Design the post that carries one end of a horizontal pivot shaft. A rig has one on each side and we build one rig a year, so two; I want a single drawing for both.

Measure from the post's lower end, with the shaft axis 360 mm above it. The shaft's 20 mm journal runs in a drawn-cup needle bearing, 20 x 26 x 16. On the inner side a 28 mm thrust washer bears on the post. A coupling turns 26.5 mm outside that inner face. A hardened pin, 6 x 20, must stand 6 mm out of the inner face, 18 mm below the axis, as a rotation stop.

Below is a foot with two M8 screws at ±8.5 mm fore-aft, reaching 15 mm into the post, and two 6 mm dowels at ±19 standing up 8 mm.

The shaft lifts with 575 N and pushes fore-aft with 150 N. The thin cup must not creep round, nor be squeezed out of shape.

Fore-aft bending at the foot is 150 x 0.36 = 54 N m. Flat bar 25 x 50 in 6061, with the 50 fore-aft, sees 5 MPa, and 25 fits before the coupling. It is milled, 377 long.

The bearing seat is fine bored 25.97 for a press fit, 20.5 deep from the outer face. A lip with a 22 mm hole remains inside, so the cup is pressed home against it and sits in mid-thickness. The lip's face also backs the thrust washer. The shaft pulls upward, so the 4 mm of metal over the seat matters: taken as a built-in beam, 575 x 26/8 on 20.5 x 4 gives 34 MPa.

The stop pin's hole is reamed 5.98, 14 deep. An M6 thread runs in from both edges at the axis, for a soft-tipped screw set lightly on the cup. Because it is tapped from both sides, one piece serves left and right.

CAD program (CadQuery, mm):

```python
"""Upright. The bearing is pressed in from +x, the outer side."""

import cadquery as cq

PITCH = {3: 0.5, 4: 0.7, 5: 0.8, 6: 1, 8: 1.25, 10: 1.5, 14: 1.5}  # M14 is a fine thread
TAP_DRILL = {3: 2.5, 4: 3.3, 5: 4.2, 6: 5, 8: 6.8, 14: 12.5}
DOWEL_D = 6
DOWEL_DEEP = 9
LEAD = 0.5  # lead-in chamfer of every fit
TAP_RUNOUT = 3  # pitches of drilled hole under a blind thread
REAM_STOCK, REAM_RUNOUT = 0.2, 1  # the drill is smaller than the reamer and goes deeper
BASE_T = 13
KNEE_Z = 423  # shaft axis, above the bench
UPRIGHT_T = 25
UPRIGHT_W = 50
FOOT_H = 50
UPRIGHT_SCREWS = (-8.5, 8.5)
UPRIGHT_THREAD = 18
UPRIGHT_DOWELS = (-19, 19)
UPRIGHT_AXIS = KNEE_Z - BASE_T - FOOT_H
UPRIGHT_H = UPRIGHT_AXIS + 17
NEEDLE_OD = 26
NEEDLE_L = 16
NEEDLE_SEAT, NEEDLE_LIP, NEEDLE_DEEP = NEEDLE_OD - 0.03, 22, (UPRIGHT_T + NEEDLE_L) / 2  # R6 seat
STOP_R = 18
STOP_DEEP = 14
PIN_SEAT = DOWEL_D - 0.02  # reamed undersize (P7) for the press fit of an m6 pin
LOCK_D = 6


def drilled_depth(d, thread):
    return thread + TAP_RUNOUT * PITCH[d]


def blind_thread(part, face, origin, points, d, thread):
    part = part.faces(face).workplane(origin=origin).pushPoints(points).hole(d, thread)
    return (
        part.faces(face).workplane(origin=origin).pushPoints(points)
        .hole(TAP_DRILL[d], drilled_depth(d, thread))
    )


def dowel_hole(part, face, origin, points, depth, d=DOWEL_D):
    part = (
        part.faces(face).workplane(origin=origin).pushPoints(points)
        .cskHole(d, d + 2 * LEAD, 90, depth)
    )
    return (
        part.faces(face).workplane(origin=origin).pushPoints(points)
        .hole(DOWEL_D - REAM_STOCK, depth + REAM_RUNOUT)
    )


axis = (0, 0, UPRIGHT_AXIS)

upright = (
    cq.Workplane("XY")
    .box(UPRIGHT_T, UPRIGHT_W, UPRIGHT_H, centered=(True, True, False))
    # seat of an HK2016
    .faces(">X").workplane(origin=axis)
    .cskHole(NEEDLE_SEAT, NEEDLE_SEAT + 2 * LEAD, 90, NEEDLE_DEEP)
    .faces(">X").workplane(origin=axis)
    .hole(NEEDLE_LIP)
)
upright = blind_thread(upright, "<Z", (0, 0, 0), [(0, y) for y in UPRIGHT_SCREWS], 8, UPRIGHT_THREAD)
upright = dowel_hole(upright, "<Z", (0, 0, 0), [(0, y) for y in UPRIGHT_DOWELS], DOWEL_DEEP)
upright = dowel_hole(upright, "<X", (0, 0, UPRIGHT_AXIS - STOP_R), [(0, 0)], STOP_DEEP, PIN_SEAT)
# tapped from both edges, so that it serves left and right
upright = upright.faces("<Y").workplane(origin=axis).hole(LOCK_D)

result = upright
```
